Water collects in the lower bend of a trumpet's tuning slide and leaves through a drain that a sprung cork closes. Design the seat between tube and cork.

Distances are from the centre of the bend. The tube is 12.7 mm outside, bent to a 21.4 mm centre-line radius, so its outer surface lies at 27.75 mm. A 2.5 mm hole is drilled radially through it there. The cork is 8 mm across, centred on that hole, and its free face would come to rest at 30.7 mm. A spring presses it with about 3 N. On one side along the bend, the lever's saddle begins 5.4 mm from the hole's axis.

The seat must seal at 0.07 bar, always wet, and stay fixed for the trumpet's life. 1,000 a year.

For a cork to seal, it needs a narrow, flat ring standing clear of the curved tube. The seat is a 5 mm post with a 2.5 mm drain, its face 31 mm from the bend's centre. It stands 3.25 mm above the tube and beds 0.3 mm into the cork.

The ring's area is 14.7 mm², so 3 N presses it with 0.2 MPa, far above the 0.007 MPa of the air. The cork overhangs the post by 1.5 mm all round, which forgives a lever slightly off centre.

A 10.5 x 10.5 mm diamond foot, 1.2 mm thick, is hollowed to the bend in both directions and reaches 5.25 mm towards the saddle. That double curve is why it is investment-cast, in CC754S brass. The face is then machined flat and the drain drilled. It is soldered on and silver-plated.

The model, in CadQuery:

```python
"""Nipple. The origin is the middle of the seat's face, 31 mm from the centre of the bend; x points away from that centre."""

from math import cos, radians, sin
import cadquery as cq

BORE, WALL = 11.7, 0.5
TUBE = BORE + 2 * WALL                      # inner slide tubes and main crook: drawn 1/2 inch tube
FOOT = 1.2                                  # thickness of the diamond feet
MAIN_R = 21.4                               # leaves the bender a straight to clamp
NIPPLE = 5
NIPPLE_END = 31
KEY_FOOT = 10.5
DRAIN = 2.5


def polar(r, angle, z=0):
    return cq.Vector(r * cos(radians(angle)), r * sin(radians(angle)), z)


def crook_under(r, d):
    """The main crook's bend, seen from r outside its centre."""
    start, middle, end = [polar(MAIN_R, angle) - cq.Vector(r, 0, 0) for angle in (-25, 0, 25)]
    path = cq.Workplane("XY").moveTo(start.x, start.y).threePointArc((middle.x, middle.y), (end.x, end.y))
    return (
        cq.Workplane(cq.Plane(origin=start, xDir=(0, 0, 1), normal=polar(1, 65)))
        .circle(d / 2)
        .sweep(path)
    )


def crook_foot(r, length, width):
    """A diamond wrapped on that bend."""
    return (
        cq.Workplane("YZ")
        .polyline([
            (-length / 2, -0.7), (0, -width / 2), (length / 2, -0.7),
            (length / 2, 0.7), (0, width / 2), (-length / 2, 0.7),
        ])
        .close()
        .extrude(MAIN_R + 1 - r)
        .intersect(crook_under(r, TUBE + 2 * FOOT))
    )


nipple = cq.Workplane("YZ").circle(NIPPLE / 2).extrude(MAIN_R - NIPPLE_END)
drain = cq.Workplane("YZ").circle(DRAIN / 2).extrude(TUBE / 2, both=True)

result = (
    crook_foot(NIPPLE_END, KEY_FOOT, KEY_FOOT)
    .union(nipple)
    .cut(crook_under(NIPPLE_END, TUBE))
    .cut(drain)
)
```
